Two of these carry 16 A from a wall socket into an adapter, so 600,000 are needed a year.

Datum: pin axis and the plug's face; mm.

- Outside: the wall socket's contacts need a pin 4.8 ± 0.06 in diameter and 19 ± 0.5 long, with an end that leads in. It is plugged in often and must stay bright in room air.
- Plug body (plastic): bore 4.7, 5.2 deep from the face; at the face a step 6.2 wide and 1.4 deep.
- Inside: a brass terminal 0.5 thick with a 3.3 hole lies on the body at depth 5.2. The joint must stay tight even if the plastic creeps.
- Tool room over the terminal: a circle of 7.
- Loads: 54 N outward when unplugged, a hard push inward, and 50 N sideways at 17 mm out from the face. The pin must not turn.

Cold heading from brass wire suits this shape and quantity: it forms collar and shank with hardly any scrap. The brass is lead-free C260, which stands the upsetting, and nickel plating keeps the surface bright.

A 6 mm collar, 1.4 thick, fills the step and takes the inward push. Behind it the 4.8 shank is knurled over 3.8 mm. It is 0.1 larger than the bore, so it grips and cannot turn.

At depth 5.2 the shank steps down to 3.2, and the terminal sits on that shoulder. The end is hollow, 2.2 inside, so a punch can roll it into a 4.8 flange within the 7 mm circle. The program draws it rolled. It is headed as a straight tube, 3.2 outside, that stands 1.7 mm out of the terminal: 4.2 mm² over that length gives the flange its 7.2 mm³. Terminal and pin are clamped metal on metal, and plastic creep cannot loosen the contact.

The hollow section has 4.2 mm²: 54 N gives 13 MPa, and 16 A gives 3.8 A/mm². The 50 N sideways bends the solid 4.8 pin with 850 N·mm at the face. That gives 78 MPa, which lightly drawn C260 wire stands. The outer end has a 2 mm radius to lead it in.

CAD program (CadQuery, mm):

```python
"""Plug pin. Knurled from collar to shoulder and pressed in; the hollow end is rolled over the tag and clamps it on the shoulder, metal on metal."""

import cadquery as cq

PIN_D, PIN_L, PIN_TIP = 4.8, 19, 2
COLLAR_D = 6
COLLAR_T = 1.4
SHANK_D = 3.2
PIN_BOSS_H = 5.2
FLANGE_D, FLANGE_T, HOLLOW_D, HOLLOW_DEEP = 4.8, 0.5, 2.2, 0.5  # the pin's rolled rivet end
TAG_T = 0.5


def pin_side(end_d, end_l):
    """The pin's side as r, z, from its collar on; z = 0 is the plug's face."""
    seat = PIN_BOSS_H + TAG_T
    return [(PIN_D / 2, 0), (COLLAR_D / 2, 0), (COLLAR_D / 2, COLLAR_T), (PIN_D / 2, COLLAR_T), (PIN_D / 2, PIN_BOSS_H), (SHANK_D / 2, PIN_BOSS_H),
            (SHANK_D / 2, seat), (end_d / 2, seat), (end_d / 2, seat + end_l),
            (HOLLOW_D / 2, seat + end_l), (HOLLOW_D / 2, seat - HOLLOW_DEEP), (0, seat - HOLLOW_DEEP)]


pin = (
    cq.Workplane("XZ")
    .moveTo(0, -PIN_L)
    .lineTo(PIN_D / 2 - PIN_TIP, -PIN_L)
    .tangentArcPoint((PIN_D / 2, -PIN_L + PIN_TIP), relative=False)
    .polyline(pin_side(FLANGE_D, FLANGE_T), includeCurrent=True)
    .close()
    .revolve(360, (0, 0, 0), (0, 1, 0))
)

result = pin
```
